Between a gearbox casing and its motor adapter sits the part you are to design; it carries the input shaft. z = 0 is the adapter's top face, z points up into the gearbox.

Below: the adapter has a Ø56 bore and four M5 screws on Ø81, at −25° and every 90° on, which reach 10 mm up. Above: the casing's face is at z = 16.5 with a 0.3 mm shim under it. It has a Ø56 bore 30 mm deep and M5 threads, 11.3 mm deep, on Ø80 at 0° and every 90° on.

The shaft enters from above with two 25 × 47 × 12 angular contact bearings at z = 5.5 to 29.5. It has a Ø24 seal track from −2.5 to 2, and a bevel gear that widens from Ø44 at z = 33.5 to Ø53 at 38. A Ø35 shim and a circlip, put on the shaft from below, hold the lower bearing and reach down to z = 4. A Ø46 collar turns with the shaft below z = −4.8, and the driven gear comes down to z = 35. The shaft turns both ways, and its gear brings up to 1,730 N sideways at z = 40.5 and up to 810 N down. Grease stays above, hose water below; −10 to 90 °C. 1,200 a year.

Everything that matters here is concentric: two pilots, a bearing seat and a seal seat. So it is turned from aluminium 6061-T6, with bearing seat and both pilots cut in one chucking, then milled, drilled and black anodised.

The bearings drop in from above onto a shoulder at z = 5.5, which takes the 810 N in solid metal. A circlip in the groove above, with a 0.3 mm shim under it, holds them when the aluminium is warm and the seat lets go. The upper pilot runs on to z = 34, past the upper bearing; its thinnest wall, at the circlip groove, is 3.2 mm. An O-ring groove just above the joint keeps water out.

Below the bearings a Ø40 seat takes a 24 × 40 × 7 lip seal against a step, with its lip on the Ø24 track. The lower pilot is 4 mm long.

The upward screws start in four open pockets 8.5 mm high. An M5 × 18 then grips 10 mm of thread.

The model, in CadQuery:

```python
"""Input housing."""

from math import cos, dist, radians, sin, tan
import cadquery as cq

FRAME = 90
BODY_D = 89.5
HALF = FRAME / 2
ADAPTER_H = 25
NECK_H = 16.5
BREAK = 0.3
EDGE = 0.5
LEAD = 1
SLIP = 0.01
K6 = -0.01
B7005 = (25, 47, 12)
LIP_SEAL = (24, 40, 7)
SHIM = 0.3  # the middle one of a set that goes from 0.2 to 0.4 in steps of 0.02
CLIP47 = (47, 49.5, 1.75, 1.85)
NECK_PILOT = 56
GLAND_AT = 1.5
GLAND_W = 2
GLAND_DEEP = 1.15
SCREW_PCD, SCREW_ANGLE = 80, 25
M5_CLEAR = 5.5
PITCH = {5: 0.8, 6: 1}
TAP_ROOM = 2.5
DRILL_POINT = 140
SHORT_TAP = 11.3
ADAPTER_PCD = 81
POCKET_W, POCKET_H = 12, 8.5
NECK_FOOT = -4
NECK_SHOULDER = 5.5
NECK_TOP = 34
SEAL_STOP, CAGE_ROOM = 37, 42
PAIR_Z = ADAPTER_H + NECK_SHOULDER
PAIR_TOP = PAIR_Z + 2 * B7005[2]


def polar(r, angle):
    return r * cos(angle), r * sin(angle)


def four(pcd, start):
    """Places on a bolt circle, every 90 degrees from the start."""
    return [polar(pcd / 2, radians(start + 90 * k)) for k in range(4)]


NECK_SCREWS, ADAPTER_SCREWS = four(SCREW_PCD, 0), four(ADAPTER_PCD, -SCREW_ANGLE)


def contour(*corners):
    """Half section of a turned piece, up the outside and down the inside: (diameter, z[, chamfer])."""
    points = []
    for k, (d, z, *size) in enumerate(corners):
        if not size:
            points.append((d, z))
            continue
        for d2, z2, *_ in (corners[k - 1], corners[(k + 1) % len(corners)]):
            share = size[0] / dist((d / 2, z), (d2 / 2, z2))
            points.append((d + (d2 - d) * share, z + (z2 - z) * share))
    return points


def turned(points):
    """A half section of (diameter, z) points, revolved about Z."""
    section = cq.Workplane("XZ").polyline([(d / 2, z) for d, z in points]).close()
    return section.revolve(360, (0, 0, 0), (0, 1, 0))


def pilot(d, face, length):
    """Corners of a pilot with its O-ring groove."""
    near, far, floor = face + GLAND_AT, face + GLAND_AT + GLAND_W, d - 2 * GLAND_DEEP
    return [(d, face), (d, near), (floor, near), (floor, far), (d, far), (d, face + length, EDGE)]


def mouth(d, face):
    """Corners of the 20 degree lead-in of a bore that takes a seal."""
    return [(d, face + 1.1), (d + 0.8, face)]


def clip_groove(clip, top):
    """Corners of a circlip's groove in a bore."""
    seat, groove, _, width = clip
    return [(seat + K6, top), (groove, top), (groove, top - width), (seat + K6, top - width)]


def tapped(d, depth):
    """A blind tapped hole up from z = 0, with the drill's point."""
    drill, end = d - PITCH[d], depth + TAP_ROOM
    point = end + drill / 2 / tan(radians(DRILL_POINT / 2))
    return turned([(0, 0), (d, 0), (d, depth), (drill, depth), (drill, end), (0, point)])


NECK_T, NECK_FIT, INPUT_BORE = NECK_H - SHIM, NECK_PILOT - SLIP, B7005[1] + K6
NECK_CLIP, SEAL_FLOOR = PAIR_TOP - ADAPTER_H + SHIM + CLIP47[2], NECK_FOOT + LIP_SEAL[2]
INPUT_HOUSING = contour(
    (NECK_FIT, NECK_FOOT, EDGE), (NECK_FIT, 0), (BODY_D, 0), (BODY_D, NECK_T, BREAK),
    *pilot(NECK_FIT, NECK_T, NECK_TOP - NECK_T), (INPUT_BORE, NECK_TOP, EDGE), *clip_groove(CLIP47, NECK_CLIP),
    (INPUT_BORE, NECK_SHOULDER), (CAGE_ROOM, NECK_SHOULDER), (SEAL_STOP, NECK_SHOULDER - LEAD), (SEAL_STOP, SEAL_FLOOR),
    (LIP_SEAL[1], SEAL_FLOOR), *mouth(LIP_SEAL[1], NECK_FOOT))

tap = tapped(5, SHORT_TAP).val()
taps = cq.Workplane("XY").pushPoints(ADAPTER_SCREWS).eachpoint(lambda loc: tap.moved(loc))

neck = (
    turned(INPUT_HOUSING)
    .copyWorkplane(cq.Workplane("XY"))
    .polarArray(HALF, 0, 360, 4)
    .slot2D(FRAME - SCREW_PCD + POCKET_W, POCKET_W)
    .cutBlind(POCKET_H)
    .pushPoints(NECK_SCREWS)
    .circle(M5_CLEAR / 2)
    .cutBlind(NECK_T)
    .cut(taps)
)

result = neck
```
